- Closes a robot joint's motor toward its gear, holds the front shaft bearing and keeps gear grease out of the motor.
- Datum: z = 0 at the gear's rear face, z toward the motor.
- Gear: 98 mm across, with a 66.99 mm pilot standing 1.5 mm proud. Twelve M4 and a 3 mm dowel on a 90 mm circle pass through into the housing, carrying 180 N m. From the joint's side port, the M4 stand every 30° starting at 15°, and the dowel at 180°.
- Motor body: face at z = 6, 76 mm bore, M2.5 threads on the same circle at 90° and 270° from the joint's side port. The motor must stay shut with the gear off.
- Shaft: 25 mm, 3,000 rpm. Bearing 25 × 37 × 7 at z = 8 to 15, with a 1 mm wave washer (47 N) before it. Lip seal 25 × 32 × 4.
- O-ring 73 × 1.5 against the gear.
- Past z = 10, stay within 47 mm diameter; the rotor starts at z = 16.
- 2,000 a year.

Bearing, gear and motor must share one axis, so nearly every face is turned. I use 6061-T6 bar, then groove and drill it on the mill.

- The flange is 98 mm across and 6 mm thick. A 67 mm recess, 2 mm deep, centres on the gear; a 75.98 mm pilot, 2 mm long, centres in the motor.
- A 43 mm boss reaches inside the winding to z = 15. It leaves 3 mm of wall round the 37.01 mm bearing seat.
- The seal's pocket opens toward the gear. A 1 mm lip of 30 mm bore parts it from the washer and stops both.
- The O-ring groove is 2.2 wide and 1.15 deep, which squeezes the 1.5 mm cord by 23%.
- Two M2.5 screws hold the motor shut. Their heads sink in 5 mm wells, 4.7 deep, because the gear lies flat on this face.
- Each M4 passes on 180 / (12 × 0.045) = 333 N by friction; the dowel only locates.

CAD program (CadQuery, mm):

```python
"""Large front plate. The gear's rear face, z = 0 in the brief, is at z = 48 here; x points to the joint's side port."""

import cadquery as cq

CENTRING = 0.02
BEARING_PLAY = 0.01
LEAD_IN = 0.5
EDGE_BREAK = 0.3
CLEARANCE = {2.5: 2.9, 3: 3.4, 4: 4.5, 5: 5.5, 6: 6.6, 8: 9}
PIN_HOLE = 3.1
PLATE_SCREW, PLATE_SCREWS_AT, PLATE_WELL, PLATE_FLOOR = (2.5, 5), 90, 5, 1.3  # two screws keep the motor shut without its gear
DOWEL_AT = 180
PILOT_LEN = 2
WASHER_ROOM = 1
CORD, GROOVE_W, GROOVE_DEPTH = 1.5, 2.2, 1.15  # O-ring

gear_d, gear_len = 98, 48
gear_pilot_d = 67
gear_pcd, gear_screw, gear_screws = 90, (4, 40), 12
plate_t = 6
o_ring = 73
stator_d = 76
bearing = (25, 37, 7, 28.8)  # bore, outside, width, and where the rings part
seal_size = (25, 32, 4)
hub_d = 43

carrier_z = gear_len + plate_t
seal_z = gear_len + PILOT_LEN
front_floor_z = seal_z + seal_size[2] + 1
front_bearing_z = front_floor_z + WASHER_ROOM

pilot, seat = (stator_d - CENTRING) / 2, (bearing[1] + BEARING_PLAY) / 2
seal, lip = seal_size[1] / 2, seal_size[1] / 2 - 1
end = front_bearing_z + bearing[2]
gear_r, gear_pilot_r, hub_r = gear_d / 2, gear_pilot_d / 2, hub_d / 2
pilot_end = carrier_z + PILOT_LEN
hub_fillet = 1

# Half section, x as the radius
plate = (
    cq.Workplane("XZ")
    .moveTo(seal, seal_z + EDGE_BREAK)
    .lineTo(seal + EDGE_BREAK, seal_z)
    .lineTo(gear_pilot_r, seal_z)
    .lineTo(gear_pilot_r, gear_len + EDGE_BREAK)
    .lineTo(gear_pilot_r + EDGE_BREAK, gear_len)
    .lineTo(gear_r - EDGE_BREAK, gear_len)
    .lineTo(gear_r, gear_len + EDGE_BREAK)
    .lineTo(gear_r, carrier_z - EDGE_BREAK)
    .lineTo(gear_r - EDGE_BREAK, carrier_z)
    .lineTo(pilot, carrier_z)
    .lineTo(pilot, pilot_end - LEAD_IN)
    .lineTo(pilot - LEAD_IN, pilot_end)
    .lineTo(hub_r + hub_fillet, pilot_end)
    .tangentArcPoint((hub_r, pilot_end + hub_fillet), relative=False)
    .lineTo(hub_r, end - EDGE_BREAK)
    .lineTo(hub_r - EDGE_BREAK, end)
    .lineTo(seat + EDGE_BREAK, end)
    .lineTo(seat, end - EDGE_BREAK)
    .lineTo(seat, front_floor_z)
    .lineTo(lip, front_floor_z)
    .lineTo(lip, seal_z + seal_size[2])
    .lineTo(seal, seal_z + seal_size[2])
    .close()
    .revolve(360, (0, 0, 0), (0, 1, 0))
)

# O-ring groove
groove = (
    cq.Workplane("XY", origin=(0, 0, gear_len))
    .circle((o_ring + CORD + GROOVE_W) / 2)
    .circle((o_ring + CORD - GROOVE_W) / 2)
    .extrude(GROOVE_DEPTH)
)
plate = plate.cut(groove)

# Holes from the gear's side
gear_face = cq.Workplane(cq.Plane(origin=(0, 0, gear_len), xDir=(1, 0, 0), normal=(0, 0, -1)))
plate = (
    plate.copyWorkplane(gear_face)
    .polarArray(gear_pcd / 2, 180 / gear_screws, 360, gear_screws)
    .hole(CLEARANCE[gear_screw[0]])
    .copyWorkplane(gear_face)
    .polarArray(gear_pcd / 2, DOWEL_AT, 360, 1)
    .hole(PIN_HOLE)
    .copyWorkplane(gear_face)
    .polarArray(gear_pcd / 2, PLATE_SCREWS_AT, 360, 2)
    .cboreHole(CLEARANCE[PLATE_SCREW[0]], PLATE_WELL, plate_t - PLATE_FLOOR)
)

result = plate
```
